Rows of sunglasses in a display box are kept apart by dividers running from side to side. Design the stiff core of one; it will be covered with 0.5 mm fabric on both faces and over the top.

Datum: mid-length, on the floor.

- The side liners' faces are at ±163 mm and the walls behind them at ±166 mm. Each liner has an opening 4.2 mm wide and 19.5 mm high, from the floor up, to locate the divider.
- A 4 mm thick divider crosses at the middle, lowered in last. It has a slot 4.2 mm wide from the floor to 19.5 mm and is solid above.
- The divider should keep pairs 37 mm high from sliding over it.
- It must stand upright and square without visible fixings.
- Contents weigh at most 50 g a pair.
- Quantity: 60,000 a year.

The openings are 4.2 mm wide, so a 3 mm core with two layers of fabric, 4 mm in all, slides in with 0.2 mm to spare. Greyboard is stiff enough for 50 g pairs, and one stroke of a steel-rule die cuts the whole shape.

The core is 36.5 mm high. With 2 mm for the rounded fabric fold, the divider stands 38.5 mm, which is above a 37 mm pair, but only by 1.5 mm.

Below 19 mm the ends run out to ±164.5 mm as tabs, 1.5 mm into the liners' openings and still 1.5 mm short of the walls. Above that, shoulders stop at ±162.75 mm, with 0.25 mm of play to each liner.

The middle notch is 4.2 mm wide and open from 19 mm upward, so the crossing divider drops in from above. The two slots overlap by 0.5 mm in height, which lets both dividers stand on the floor.

The part in CadQuery (millimetres):

```python
"""Cross divider core."""

import cadquery as cq

LENGTH = 350
BASE_H = 45
WALL = 9
BOTTOM_T = 3
FELT_T = 1
SEAM = FELT_T + BASE_H
INNER_L = LENGTH - 2 * WALL
VELVET = 0.5
LINER_CORE, DIVIDER_CORE = 2, 3
LINER_T, DIVIDER_T = LINER_CORE + 2 * VELVET, DIVIDER_CORE + 2 * VELVET
PAD_T = 1
FLOOR = FELT_T + BOTTOM_T + PAD_T + VELVET
LINER_H = SEAM - FLOOR
DIVIDER_STEP = 2
CROSS_H = LINER_H - DIVIDER_STEP
TRAY_L = INNER_L - 2 * LINER_T
NOTCH_W, HALVING_Z = DIVIDER_T + 0.2, 19
TAB_L = 1.5
END_PLAY = 0.25
ON_BASE = (True, True, False)


def shoulders(span, low, high):
    """Notches that leave a tab at each end of a divider, and play between it and the liners."""
    return [(end * (span + TAB_L - END_PLAY) / 2, TAB_L + END_PLAY, low, high) for end in (-1, 1)]


CROSS_DIVIDER = (TRAY_L + 2 * TAB_L, CROSS_H, DIVIDER_CORE, [(0, NOTCH_W, HALVING_Z, BASE_H), *shoulders(TRAY_L, HALVING_Z, BASE_H)])


def notched(strip, notches):
    for x, width, low, high in notches:
        notch = cq.Workplane("XY", origin=(x, 0, low)).box(width, DIVIDER_T, high - low, centered=ON_BASE)
        strip = strip.cut(notch)
    return strip


def core(length, height, thickness, notches):
    board = cq.Workplane("XY").box(length, thickness, height - thickness / 2 - VELVET, centered=ON_BASE)
    return notched(board, notches)


result = core(*CROSS_DIVIDER)
```
